A hand knob sets a mower's cutting height through a large gear, this pinion and a lead screw. Datum: the shoulder of the lead screw, z up.

- Screw end: 5 mm round with one flat, 2 mm from the axis, facing +x. The shoulder is 8 mm across.
- A 625 bearing sits above, its inner ring 8.4 mm outside, from z = 11.5.
- Mating gear: acetal, module 2, 20 degrees, 96 teeth, from z = 0.5 to 8.5, with its axis 114.6 mm away toward −x. One pinion tooth must point at that axis.
- The gear is lowered onto the pinion blind, with the housing's lid.
- Five slow turns over the whole range; up to 35 N on a tooth if the mechanism jams.
- Inside a closed housing, at times hot and damp.
- 20,000 a year.

Five turns end to end with 18 teeth against 96 suit the knob's single turn. The load on the teeth is small: 35 N on a tooth 8 mm wide, module 2, with a form factor of 0.31, gives 7 MPa. Teeth of moulded PA6 would carry that unfilled, and run quietly and with little wear on acetal; it is the bore that needs PA6-GF30, as shown below.

The upper ends of the teeth are bevelled over the last 1.6 mm, which helps the gear in as the lid comes down. This bevel hardly leads it round: the gear's teeth must come down within about 0.4 mm of the middle of the gaps, so the pinion's tooth is first set toward the gear's axis. If tooth still lands on tooth, turning the knob's shaft a little lets the gear drop in. Each tooth is 0.15 mm thinner at the pitch circle, for backlash.

A ring-shaped recess from above leaves a 3 mm web between hub and teeth, so no section is thick enough to sink and pull the teeth out of round. The hub stands on the screw's shoulder and ends 0.1 mm below the bearing. At 7.6 mm across its top it touches only the inner ring. A D-shaped bore sets the tooth's direction and has to carry the torque, for which unfilled PA6 is too weak. 35 N at the pitch radius of 18 mm is 0.63 N m. Half of the 3 mm wide flat takes it, over a length of 11.4 mm: 3 × 630 / (1.5² × 11.4) = 74 MPa at the flat's edge, friction left aside. Damp PA6 yields at about 45 MPa, and sooner when hot, so in a jam an unfilled bore could give way and slip round the screw. The pinion is therefore moulded in PA6-GF30, which bears about 110 MPa when damp; heat takes part of that margin. The glass wears acetal faster, but a few slow turns by hand allow that.

The bore is parallel, so that the flat bears over its whole length. With a draft of half a degree its foot would stand 0.1 mm off the screw, and the top would take most of the load. The core is polished lengthwise, and a sleeve strips the pinion off it.

The part in CadQuery (millimetres):

```python
"""Pinion, of PA6-GF30 for the torque in its bore. Its teeth are chamfered above, which helps the knob's gear in as the lid comes down.
z is measured from the ground here: the shoulder of the lead screw lies at z = 161.5."""

import math
import cadquery as cq

WALL = 3
MODULE = 2
PINION_TEETH = 18
GEAR_Z = 162
GEAR_W = 8
BACKLASH = 0.15
SCREW_BEARINGS = (97, 173)


def cylinder(d, z0, z1):
    return cq.Workplane("XY", origin=(0, 0, z0)).circle(d / 2).extrude(z1 - z0)


def spun(profile):
    """A profile of (radius, z), revolved about an upright axis."""
    return cq.Workplane("XZ").polyline(profile).close().revolve(360, (0, 0, 0), (0, 1, 0))


def gear(teeth, z, width, start=0):
    """Involute spur teeth, 20 degrees; the first points along start."""
    pitch = MODULE * teeth / 2
    base, root, tip = pitch * math.cos(math.radians(20)), pitch - 1.25 * MODULE, pitch + MODULE

    def involute(r):
        a = math.acos(min(base / r, 1))
        return math.tan(a) - a

    def half(r):
        return (math.pi * MODULE / 2 - BACKLASH) / (2 * pitch) + involute(pitch) - involute(r)

    flanks = []
    for k in range(teeth):
        middle = math.radians(start) + 2 * math.pi * k / teeth
        for way in (1, -1):
            polar = [(r, middle - way * half(r)) for r in (root, pitch - 0.2, tip)[::way]]
            flanks.append([(r * math.cos(a), r * math.sin(a)) for r, a in polar])

    profile = cq.Workplane("XY", origin=(0, 0, z)).moveTo(*flanks[-1][-1])
    for first, through, last in flanks:
        profile = profile.lineTo(*first).threePointArc(through, last)
    return profile.close().extrude(width)


PINION_SEAT = GEAR_Z - 0.5

tip, top = MODULE * (PINION_TEETH / 2 + 1), GEAR_Z + GEAR_W
bore_r, flat = 5.02 / 2, 2.01
flat_y = math.sqrt(bore_r**2 - flat**2)

# without draft, so that the flat bears over its whole length
bore = (
    cq.Workplane("XY", origin=(0, 0, GEAR_Z - 2))
    .moveTo(flat, -flat_y)
    .lineTo(flat, flat_y)
    .threePointArc((-bore_r, 0), (flat, -flat_y))
    .close()
    .extrude(SCREW_BEARINGS[1] - GEAR_Z + 2)
)

result = (
    gear(PINION_TEETH, GEAR_Z, GEAR_W, 180)
    .intersect(spun([(0, GEAR_Z), (tip + 1, GEAR_Z), (tip + 1, top - 2), (tip - 4, top), (0, top)]))
    .cut(spun([(5, GEAR_Z + WALL), (12.8, GEAR_Z + WALL), (13, top + 1), (4.8, top + 1)]))
    .union(cylinder(8, PINION_SEAT, GEAR_Z))
    .union(cylinder(7.6, top, SCREW_BEARINGS[1] - 0.1))
    .cut(bore)
)
```
